A toy robot's round head needs a raised ear cover on its right side, above the window through which an arm swings; 100,000 are needed a year, for indoor use, and only children's hands load it. With x to the right and y to the back from the body's axis, and z up from the table, the head's outside has a radius of 54.7 mm at z 75 and 52.8 mm at z 89, the window's top edge is at z 64.3, and a notch, 8.5 mm wide at its top and centred on y 6.3, runs up the wall from the window to z 80.7. Inside the head a 4.4 mm boss with a 1.75 mm pilot hole looks down at x 46.5, y 6.3, z 80.5; the arm passes below at up to z 63.5, and its collar sweeps round x 21.5, y 19.5, so the cover must stay within 51 mm of that axis in plan.

The cover has to hide the notch, stay clear of the arm and show no screw. I mould it in ABS, drawn sideways, so its walls, floor and tab all lean along x. The tab's screw hole runs along z, across that draw, so the mould needs a small slide to core it from above.

It is a hollow arch about y 6.3, z 69.9, that steps inward to x 64.8. Its farthest corner lies about 49 mm from the arm's axis. Walls are about 1.8 mm thick. The inner edge follows the head with a gap of 0.05 mm, and a sloping floor closes the underside just above the window.

A tab 8 mm wide passes through the notch and lies under the boss, where a 2.4 mm hole takes a screw from below, inside the head. A flat tab 1.3 mm thick would bend when a child pulls the cover, so two flanges make it a channel 6 mm deep.

CAD program (build123d, mm):

```python
"""Right earpiece."""

import math
from functools import cache
from build123d import *

BODY_R = 55.2
SEAM = 55.5
TUB_FLOOR = 0.5
TUB_LINE = [(32.5, TUB_FLOOR), (39, 2.3), (46.7, 7.6), (51.9, 16.2), (54, 25), (54.8, 37), (BODY_R, SEAM)]
TUB_ENDS = (7, 89)  # the line's direction at each end, degrees from outward
HEAD_LINE = [(BODY_R, SEAM), (54.7, 75), (52.8, 89), (49.5, 98), (45.4, 103.8), (38, 111.2), (30, 116.5), (14, 122.1), (0, 123.6)]
HEAD_ENDS = (91, 180)
WINDOW_Z = (46.8, 64.3)
POD_Y, POD_Z = 6.3, 69.9  # the earpieces' axis
POD_LINE = [(46, 20.6), (54.5, 19.9), (59, 18.8, 2.2), (59.2, 14.9), (62, 14.7, 1.8), (62.1, 12.6), (64.8, 11.6, 2.2), (64.8, 0)]
POD_ROOM = [(45, 18.8), (54, 18.1), (57.2, 17.2), (57.4, 13.1), (60.2, 12.8), (60.4, 10.6), (63, 9.9), (63, 0)]
POD_TAB_W, POD_TAB_T, POD_TAB_DEEP, POD_TAB_Z, POD_SCREW_X = 8, 1.3, 6, 80.5, 46.5  # a channel, screwed up against a boss in the head
CLEAR_D = 2.4
CUT = Mode.SUBTRACT


def outline(points, on=Plane.XZ):
    """A closed sketch through points; a third number rounds that corner."""
    with BuildSketch(on) as sketch:
        with BuildLine():
            Polyline(*[p[:2] for p in points], close=True)
        make_face()
        for p in points:
            if len(p) > 2:
                fillet(sketch.vertices().sort_by_distance((*p[:2], 0))[0], p[2])
    return sketch.sketch


def peg(spots, d, z0, z1, draft=0.5, mode=Mode.ADD, on=Plane.XY):
    """Round bosses or holes, d across at z0, that narrow toward z1 by the draft (or widen, if it is negative)."""
    h = abs(z1 - z0)
    radii = (d / 2, d / 2 - h * math.tan(math.radians(draft)))[:: 1 if z1 > z0 else -1]
    with Locations(*[on.location * Pos(x, y, (z0 + z1) / 2) for x, y in spots]):
        return Cone(*radii, h, mode=mode) if draft else Cylinder(d / 2, h, mode=mode)


def rib(x0, x1, y0, y1, z0, z1, draft=0.6, r=0, mode=Mode.ADD, on=Plane.XY):
    """A rib or pocket with these sides at z0 and corners of radius r."""
    ends = []
    for z, less in ((z0, 0), (z1, abs(z1 - z0) * math.tan(math.radians(draft)))):
        with BuildSketch(on.offset(z)) as end, Locations(((x0 + x1) / 2, (y0 + y1) / 2)):
            size = abs(x1 - x0) - 2 * less, abs(y1 - y0) - 2 * less
            RectangleRounded(*size, r - less) if r else Rectangle(*size)
        ends.append(end.sketch)
    return loft(ends, ruled=True, mode=mode)


@cache
def skin(name, inset=0.0):
    """The solid body of the "head" or the "tub", less inset all round; it runs past the seam if it is inset."""
    points, ends = (HEAD_LINE, HEAD_ENDS) if name == "head" else (TUB_LINE, TUB_ENDS)
    ways = [Vector(1, 0).rotate(Axis.Z, a) for a in ends]
    line = Edge.make_spline([Vector(p) for p in points], ways)
    moved = [Vector(p) + line.tangent_at(Vector(p)).rotate(Axis.Z, 90) * inset for p in points]
    past = 1 if inset else 0
    with BuildPart() as body:
        with BuildSketch(Plane.XZ):
            with BuildLine():
                if name == "head":
                    moved[-1] = Vector(0, moved[-1].Y)
                    Polyline(moved[-1], (0, SEAM - past), *[(moved[0].X + 0.02, SEAM - past)] * past, moved[0])
                else:
                    Polyline(moved[-1], *[(moved[-1].X + 0.02, SEAM + past)] * past, (0, SEAM + past), (0, moved[0].Y), moved[0])
                Spline(*moved, tangents=ways)
            make_face()
        revolve()
    return body.part.rotate(Axis.Z, 52)


@cache
def make_right_earpiece():
    def stepped(line, bottom):
        with BuildPart() as body:
            on = Plane((0, POD_Y, POD_Z))
            revolve(outline([*line, (line[0][0], 0)], on), Axis(on.origin, (1, 0, 0)), 180)
            extrude(outline([*line[:-1], *[(x, -y, *r) for x, y, *r in line[-2::-1]]], on), POD_Z - bottom, dir=(0, 0, -1))
        return body.part

    z = WINDOW_Z[1]
    with BuildPart() as pod:
        add(stepped(POD_LINE, z - 1))
        add(stepped(POD_ROOM, z - 2), mode=CUT)
        extrude(outline([(44, z - 3), (66, z - 3), (66, z + 0.2), (44, z - 0.05)]), 40, both=True, mode=CUT)
        with BuildPart(mode=Mode.PRIVATE) as floor:
            extrude(outline([(44, z - 0.05), (66, z + 0.2), (66, z + 1.85), (44, z + 1.6)]), 40, both=True)
            add(stepped(POD_LINE, z - 1), mode=Mode.INTERSECT)
        add(floor.part)
        add(skin("head", -0.05), mode=CUT)
        rib(POD_Y - POD_TAB_W / 2, POD_Y + POD_TAB_W / 2, POD_TAB_Z - POD_TAB_T, POD_TAB_Z, POD_SCREW_X - 3.5, POD_ROOM[-1][0] + 0.2, -0.5, on=Plane.YZ)
        for s in (1, -1):
            edge = POD_Y + s * POD_TAB_W / 2
            rib(edge - s * 1.1, edge, POD_TAB_Z - POD_TAB_DEEP, POD_TAB_Z, POD_SCREW_X - 3.5, POD_ROOM[-1][0] + 0.2, -0.5, on=Plane.YZ)
        peg([(POD_SCREW_X, POD_Y)], CLEAR_D, POD_TAB_Z - 2, POD_TAB_Z + 1, 0, CUT)
    return pod.part


result = make_right_earpiece()
```
